A pneumatic gripper needs its cylinder closed at the mounting end. The bore is oval, 32 × 53 mm with full round ends. Datum: the gripper's mounting face, z inward. That face is bolted flat against a bracket, so nothing may stand out of it. The piston's end position is at z = 7.5, and the closure is its stop.

The housing is 42 mm wide and has a 4 mm deep recess for the closure. M2.5 threads wait at (±18.4, ±12). Keep clear of the gripper's own mounting screws at (±16, ±26); 8 mm centring sleeves sit round two of them. Air is at 6 bar, which puts 886 N on the closure. It has to come off for a change of seals. Each robot has two grippers: 6,000 a year.

The closure has to seal an oval bore, stop a piston and vanish below the mounting face. It is milled from 6061 and anodised.

A 4 mm plate fills the recess. An oval plug, 0.05 mm smaller than the bore all round, goes on to z = 7.5 and stops the piston there. Round the plug runs a groove 2 mm wide, its floor 1.2 mm from the bore. A 1.5 mm O-ring in it is squeezed by 20%.

The plate is as wide as the housing, 42 mm, but its corners are cut off at a slant to pass the centring sleeves by about 0.9 mm.

Four M2.5 screws carry 886 / 4 = 222 N each. Their seats lie 2.6 mm deep, so the 2.5 mm heads stay just under the face. That leaves only 1.4 mm of plate under them, which is enough: the shear there is about 11 MPa, and once mounted the bracket backs the lid.

The model, in CadQuery:

```python
"""Cylinder lid."""

import cadquery as cq

CLEARANCE = 2.9
COUNTERBORE = 5.6

BODY_W = 42
OVAL = (32, 53)
LID_T = 4
LID_TOP = 7.5
LID = [(BODY_W / 2, 15), (7, 27.5)]
LID_SCREWS = (18.4, 12)
SCREW_SEAT = 2.6
SEAL_GROOVE = (2, 1.2)


def oval(level, *grows):
    """The oval at that level, grown all round; a second one inside it leaves a ring."""
    w, l = OVAL
    sketch = cq.Workplane("XY", origin=(0, 0, level))
    for grow in grows:
        sketch = sketch.slot2D(l + 2 * grow, w + 2 * grow, 90)
    return sketch


LID_SEAL_Z = 5.5

width, depth = SEAL_GROOVE
groove = oval(LID_SEAL_Z - width / 2, 1, -depth).extrude(width)
plug = oval(LID_T, -0.05).extrude(LID_TOP - LID_T).cut(groove)

(x, y), (tip, top) = LID
lid = (
    cq.Workplane("XY")
    .polyline([(tip, -top), (x, -y), (x, y), (tip, top), (-tip, top), (-x, y), (-x, -y), (-tip, -top)])
    .close()
    .extrude(LID_T)
    .edges("|Z")
    .edges(">Y or <Y")
    .fillet(4)
    .union(plug)
)

u, v = LID_SCREWS
result = (
    lid.faces("<Z")
    .workplane(origin=(0, 0, 0))
    .pushPoints([(u, v), (-u, v), (-u, -v), (u, -v)])
    .cboreHole(CLEARANCE, COUNTERBORE, SCREW_SEAT)
)
```
